The back of a tabletop machine needs a removable cover, 60 a year, that keeps fingers out and lets cooling air through. Places are x from the centre and z from the table. It lies on a frame with M4 threads at (±383, 100), (±383, 460), (±383, 820) and (0, 32), between side panels at x ±403 and under a roof at z 948 with 73 mm corners. A fan of 76 mm bore blows in at (265, 740). A fixed socket panel, 76 x 138 mm, stands right behind it at (-322, 471). Equipment sticks out in two places, where hoods will be welded on: x -345 to 195, z 548 to 706, and x -90 to 70, z 58 to 150. An earth stud is needed.

One flat sheet of 2 mm 5052, laser cut, covers the whole back. It is 805 mm wide and reaches from z 12 to 947.5, so it stays half a millimetre clear of sides and roof. Its seven 5 mm holes give M4 screws play on a welded frame.

The fan draws through nine slots of 5 mm that fill its 76 mm circle, about 2,800 mm² open. The air leaves low down on the same side through 33 slots of 60 x 5 mm, about 9,700 mm², so the outlet does not choke the fan. No finger passes a 5 mm slot.

The socket window is 4 mm smaller than its panel all round. The sockets therefore stay on the machine, and the cover comes off with only its earth lead attached. Under each hood the opening stops 2 mm inside the hood's outer face, which leaves its wall an edge to be welded to. Cut edges are broken before coating.

CAD program (CadQuery, mm):

```python
"""Rear cover."""

import math
import cadquery as cq

PANEL_HOLE = 5  # for M4, with play for the welded frame
WIDTH = 810
HEIGHT = 950
CORNER_R = 75
SKIN = 2
SEAM = 0.5
FOOT_H = 12
HOODS = {"Control hood": ((-345, 195), (548, 706), 50), "Sweep hood": ((-90, 70), (58, 150), 20)}  # on the rear cover: x, z, depth
COVER_SCREW_Z, VENT_X, VENT_Z = (100, 460, 820), (110, 190, 270), range(110, 231, 12)
TUBE = 40
HALF = WIDTH / 2
OUTER = HALF - SKIN
FRAME_X = OUTER - TUBE / 2
BASE_Z = FOOT_H + TUBE / 2
COVER_EARTH = (-280, 280)
FAN_AT = (265, 740)
FAN_BORE = 76
INLET_PANEL_AT = (-322, 471)
INLET_PANEL = (76, 138)
INLET_PANEL_LAP = 4


def oblong(width, height, radius):
    """A rectangle with rounded corners, centred on the origin."""
    return cq.Sketch().rect(width, height).vertices().fillet(radius).reset()


COVER_SCREWS = [*[(x, z) for x in (-FRAME_X, FRAME_X) for z in COVER_SCREW_Z], (0, BASE_Z)]


def make_rear_cover():
    half, top, radius = OUTER - SEAM, HEIGHT - SKIN - SEAM, CORNER_R - SKIN - SEAM
    cover = (
        cq.Workplane("XZ")
        .moveTo(0, (FOOT_H + top) / 2)
        .rect(2 * half, top - FOOT_H)
        .extrude(-SKIN)
        .edges("|Y and >Z")
        .fillet(radius)
    )
    cover = cover.pushPoints([(x, z) for x in VENT_X for z in VENT_Z]).slot2D(60, 5).cutBlind(-SKIN)
    for row in range(-32, 33, 8):
        length = round(math.sqrt(FAN_BORE**2 - 4 * row**2))
        cover = cover.pushPoints([(FAN_AT[0], FAN_AT[1] + row)]).slot2D(length, 5).cutBlind(-SKIN)
    for xs, zs, _ in HOODS.values():
        opening = oblong(xs[1] - xs[0] - 2 * SKIN, zs[1] - zs[0] - 2 * SKIN, 4)
        cover = cover.pushPoints([(sum(xs) / 2, sum(zs) / 2)]).placeSketch(opening).cutBlind(-SKIN)
    inlet = oblong(*[size - 2 * INLET_PANEL_LAP for size in INLET_PANEL], 3)
    cover = cover.pushPoints([INLET_PANEL_AT]).placeSketch(inlet).cutBlind(-SKIN)
    cover = cover.pushPoints(COVER_SCREWS).circle(PANEL_HOLE / 2).cutBlind(-SKIN)
    return cover.pushPoints([COVER_EARTH]).circle(5 / 2).cutBlind(-SKIN)


result = make_rear_cover()
```
